This gear takes a servo motor's drive to a long shaft in a robot's elbow, at 2,755 rpm and up to 23 N m on the shaft.

All positions are from the rear face of its ball bearing (25 x 37 x 7 mm), forwards along the shaft:

- bearing: 0 to 7 mm, in a plate whose front is at 6.6 mm;
- motor pinion: module 2, 33 teeth, 10 to 28 mm, axis 77 mm away;
- shaft: involute spline of module 0.8 with 17 teeth and 20 degrees pressure angle, shoulder at 27 mm, with a round corner of 3.2 mm radius that seats a 0.4 mm chamfer on a 12.6 mm bore; a screw in its end pulls the gear forwards against that shoulder;
- next gear on the same axis: begins at 33 mm.

The gear has to carry the shaft's end in the bearing. The room is filled with grease. 200 a year.

An axis distance of 77 mm with a 33-tooth pinion of module 2 leaves 44 teeth. The teeth run from 11 to 27 mm, 1 mm inside the pinion at each end, so small errors along the axis cost no contact. They clear the plate by 4.4 mm and the next gear by 6 mm.

Gear and bearing seat are one piece. The hub is a 25 mm journal 7 mm long, with a 28 mm shoulder that touches only the bearing's inner ring. Around the spline it keeps a wall of nearly 5 mm. The spline runs the full 27 mm, and the 0.4 mm chamfer at the front of its bore seats in the round corner of the shaft's shoulder, which sets the gear's place.

Tooth force is only 23 / 0.044 = 520 N, but the teeth pass at 12.7 m/s, so wear and noise decide. I use 16MnCr5: turned, broached, hobbed and case-hardened. The bearing seat is then ground and the teeth are honed.

The model, in FreeCAD:

```python
"""J6 wheel. z runs forwards along the shaft, and the rear face of the ball bearing is at z = 13."""

import FreeCAD as App
import Part
from FreeCAD import Vector
from math import acos, cos, degrees, pi, radians, sin, tan

AXIS = Vector(0, 0, 1)


def polar(radius, angle, z=0):
    return Vector(radius * cos(radians(angle)), radius * sin(radians(angle)), z)


LEAD_IN = 0.4
SEAT = 0.01  # ball bearings: a k5 shaft grips the inner ring
BACKLASH = 0.1
WRIST_MODULE = 2  # of the wheels' teeth; the splines have their own
TEETH = 44
REAR, SHOULDER, START, END = 13, 20, 24, 40  # levels of the hub's rear face, its shoulder and the teeth
SEAT_D, HUB_D = 25 + SEAT, 28
SPLINE_MODULE, SPLINE_TEETH = 0.8, 17  # involute, centred on its flanks
SPLINE_BORE = round(SPLINE_MODULE * (SPLINE_TEETH - 1.2), 1)


def turned(profile):
    """Revolves a profile of (radius, level) about the z axis."""
    points = [Vector(r, 0, z) for r, z in profile]
    return Part.Face(Part.makePolygon(points + points[:1])).revolve(Vector(0, 0, 0), AXIS, 360)


def gap_flank(module, teeth, backlash=BACKLASH, heights=(-1.25, -0.95, -0.5, 0, 0.5, 1)):
    """(radius, angle from the middle of a gap) up one involute flank, 20 degrees pressure angle."""
    r, pressure = module * teeth / 2, radians(20)

    def angle(at):
        roll = acos(min(1, r * cos(pressure) / at))
        return (pi * module / 2 + backlash) / (2 * r) - tan(pressure) + pressure + tan(roll) - roll

    fillet_widths = {-1.25: 0.3, -0.95: 0.55}
    flank = []
    for k in heights:
        at = r + k * module
        flank.append((at, min(angle(at), fillet_widths.get(k, 2) * module / at)))
    return flank


def spline_edge(points):
    curve = Part.BSplineCurve()
    curve.interpolate(points)
    return curve.toShape()


def gear_body():
    """A spur gear with a tooth on +x, and its hub and bore."""
    flank, step = gap_flank(WRIST_MODULE, TEETH), 360 / TEETH
    rise, fall = [[polar(r, side * (step / 2 - degrees(a)), START) for r, a in flank] for side in (-1, 1)]
    following = polar(flank[0][0], step / 2 + degrees(flank[0][1]), START)
    tooth = [spline_edge(rise),
             Part.Arc(rise[-1], Vector(flank[-1][0], 0, START), fall[-1]).toShape(),
             spline_edge(fall[::-1]),
             Part.LineSegment(fall[0], following).toShape()]
    rim = Part.Wire([edge.rotated(Vector(0, 0, 0), AXIS, k * step) for k in range(TEETH) for edge in tooth])
    gear = Part.Face(rim).extrude(Vector(0, 0, END - START))

    seat, hub, bore = SEAT_D / 2, HUB_D / 2, SPLINE_BORE / 2
    outside = turned([(0, REAR), (seat - LEAD_IN, REAR), (seat, REAR + LEAD_IN), (seat, SHOULDER),
                      (hub - LEAD_IN, SHOULDER), (hub, SHOULDER + LEAD_IN), (hub, START), (0, START)])
    inside = turned([(0, REAR), (bore + LEAD_IN, REAR), (bore, REAR + LEAD_IN),
                     (bore, END - LEAD_IN), (bore + LEAD_IN, END), (0, END)])
    return gear.fuse(outside).removeSplitter().cut(inside)


def socket_flanks():
    """Three points on each flank of a spline's socket, in turn round it."""
    flank = gap_flank(SPLINE_MODULE, SPLINE_TEETH, 0, (-0.7, 0.2, 1.1))
    return [[polar(r, 360 * (k + 0.5) / SPLINE_TEETH + side * degrees(turn), REAR) for r, turn in flank[::side]]
            for k in range(SPLINE_TEETH) for side in (-1, 1)]


def spline_bore():
    flanks = socket_flanks()
    edges = []
    for a, b in zip(flanks, flanks[1:] + flanks[:1]):
        edges += [Part.Arc(*a).toShape(), Part.LineSegment(a[-1], b[0]).toShape()]
    return Part.Face(Part.Wire(edges)).extrude(Vector(0, 0, END - REAR))


result = gear_body().cut(spline_bore())
Part.show(result)
```
